- One plate on each side of a cable reel carries drum, level wind and rods, and stiffens the frame where its front post bends back. 80 a year, ideally one piece for both sides.
- Datum: y back from the frame's front, z up from the floor. It lies flat inside the posts.
- Frame, M6: (15, 112), (40.4, 231), (69.9, 294.5), (337, 165), (337, 270). Cross bar, M8: (15, 155).
- Drum: shaft 20 mm at (290, 228), with a sprocket's hub of 30 mm that turns inside the right plate; bearing bolts M8 35.5 above and below. Slip ring's 4 mm stay pin: (270.1, 216.5).
- Level wind: bush of 14 mm outside diameter at (111.4, 173.4). Rods, M6: (108, 311) and (6, 206).
- A 28 mm encoder at (100, 228) comes within 2 mm of the left plate's inner face at the end of its stroke; fingers need 25 mm round it.
- M6 drag screw at (160, 165); M4 screws for cable clips and guards at (108, 275), (245, 275), (312, 275), (293, 165), (75, 140), (56.1, 121.9) and (42.4, 176.9).
- Load at the drum's bearing: up to 1.3 kN in the plate's plane.

Almost everything on this plate is a position, and the load lies in its plane. A laser-cut sheet of 6061, 4.76 mm thick, does both. Two M8 bolts under 1.3 kN press on their holes with 1300 / (2 x 8 x 4.76) = 17 MPa, and the sheet is thick enough for M4 and M6 threads.

The laser leaves a bush seat too rough for a press fit, so that one is reamed. Threads are tapped in a jig.

The outline follows the front post through its bend, with screws below and above, so the plate splices the joint. It then runs back to the middle post as a band round the drum's bearing. The encoder gets a 78 mm hole, which is 28 plus 25 on each side. There is also a window of 95 x 55 between encoder and drum.

All holes go through and the sheet has no bends, so the same piece serves left and right.

The model, in CadQuery:

```python
"""Side plate. Splices the knee and carries drum, level wind and rods. It is drawn flat: x here is the brief's y, y is the brief's z, and the thickness runs along z."""

import math
import cadquery as cq

SIDES = (1, -1)


def sin(degrees):
    return math.sin(math.radians(degrees))


def cos(degrees):
    return math.cos(math.radians(degrees))


def tan(degrees):
    return math.tan(math.radians(degrees))


CLEAR = {1.6: 1.8, 2: 2.4, 2.5: 2.9, 3: 3.4, 4: 4.5, 5: 5.5, 6: 6.6, 8: 9}
BAR = 30
KNEE_Z = 180
SLANT = 25
SILL_Z = 23
MID_Y = 337
KNEE_MID = KNEE_Z - BAR / 2 * tan(SLANT / 2)
KNEE_BAR_Z = 155
PLATE_T = 4.76
PLATE_NUTS = {"front": (112,), "slant": (60, 130), "mid": (165, 270)}
FLOOR_Z = SILL_Z + BAR / 2 + PLATE_T
LEAD_CLIPS, RING_CLIP = [(y, 275) for y in (108, 245, 312)], (293, 165)  # on the left plate, for the leads of encoder and slip ring
DRUM_AT = (290, 228)
FINGER_GAP = 25  # ISO 13854, round the encoder
CHAIN_P = 9.525
WIND_CHAIN = dict(x=140, teeth=(15, 30), links=62, angle=197)
UNIT_BOLTS = 35.5
RING_STAY_R = 23
RING_STAY_ANGLE = 30
DRAG_AT = (160, 165)
DRAG_SCREW = (6, 60)


def chain_centres(teeth, links, **_):
    """Distance between two sprockets that takes a whole number of links."""
    radii = [CHAIN_P / 2 / sin(180 / n) for n in teeth]
    centres = CHAIN_P * (links - sum(teeth) / 2) / 2
    for _ in range(20):
        lean = math.asin((radii[0] - radii[1]) / centres)
        centres = CHAIN_P * (links - teeth[0] * (0.5 + lean / math.pi) - teeth[1] * (0.5 - lean / math.pi)) / 2 / math.cos(lean)
    return centres


WIND_AT = (DRUM_AT[0] + chain_centres(**WIND_CHAIN) * cos(WIND_CHAIN["angle"]), DRUM_AT[1] + chain_centres(**WIND_CHAIN) * sin(WIND_CHAIN["angle"]))
WIND_BUSH = (12, 14, 6, 20)
GUIDE_ROD = (108, 311)
FRONT_ROD = (6, 206)
COUNTER_AT = (100, 228)
ENCODER_D = 28
HOOD_FOOT = (88, FLOOR_Z + 5)
HOOD_LEAN = 14
HOOD_TAB_SCREW_Z = (125, 180)
HOOD_TAB_SCREW_AT = 13
COVER_SCREW = (75, 140)


def outline(corners, thickness):
    """A plate from a polygon; the third number rounds that corner."""
    body = cq.Workplane("XY").polyline([c[:2] for c in corners]).close().extrude(thickness)
    for u, v, radius in corners:
        body = body.edges(cq.selectors.NearestToPointSelector((u, v, thickness / 2))).fillet(radius)
    return body


def on_slant(distance):
    return BAR / 2 + distance * sin(SLANT), KNEE_MID + distance * cos(SLANT)


def on_hood_front(z, ahead=0):
    return HOOD_FOOT[0] - (z - HOOD_FOOT[1]) * tan(HOOD_LEAN) - ahead * cos(HOOD_LEAN), z - ahead * sin(HOOD_LEAN)


HOOD_TAB_SCREWS = [on_hood_front(z, HOOD_TAB_SCREW_AT) for z in HOOD_TAB_SCREW_Z]
PLATE_SCREWS = [(BAR / 2, z) for z in PLATE_NUTS["front"]] + [on_slant(d) for d in PLATE_NUTS["slant"]] + [(MID_Y, z) for z in PLATE_NUTS["mid"]]
UNIT_SCREWS = [(DRUM_AT[0], DRUM_AT[1] + s * UNIT_BOLTS) for s in SIDES]
RING_STAY = (DRUM_AT[0] - RING_STAY_R * cos(RING_STAY_ANGLE), DRUM_AT[1] - RING_STAY_R * sin(RING_STAY_ANGLE))

plate = outline([(2, 100, 5), (60, 100, 8), (100, 150, 20), (MID_Y + 13, 150, 5), (MID_Y + 13, 288, 5), (235, 288, 20), (215, 262, 20), (150, 262, 15), (120, 325, 10), (72, 325, 10), (24, 226, 10), (-10, 226, 8), (-10, 205, 8), (2, 180, 10)], PLATE_T)
window = cq.Workplane("XY").box(245 - 150, 235 - 180, PLATE_T, centered=False).edges("|Z").fillet(15).translate((150, 180, 0))

result = (
    plate.cut(window)
    .faces(">Z").workplane(origin=(0, 0, 0))
    .pushPoints([DRUM_AT]).hole(36)
    .pushPoints([COUNTER_AT]).hole(ENCODER_D + 2 * FINGER_GAP)  # a finger's room round the encoder at the end of its stroke
    .pushPoints(LEAD_CLIPS + [RING_CLIP, COVER_SCREW] + HOOD_TAB_SCREWS).hole(4)
    .pushPoints([DRAG_AT]).hole(DRAG_SCREW[0])
    .pushPoints(PLATE_SCREWS + [GUIDE_ROD, FRONT_ROD]).hole(CLEAR[6])
    .pushPoints([(BAR / 2, KNEE_BAR_Z)] + UNIT_SCREWS).hole(CLEAR[8])
    .pushPoints([WIND_AT]).hole(WIND_BUSH[1])
    .pushPoints([RING_STAY]).hole(CLEAR[4])
)
```
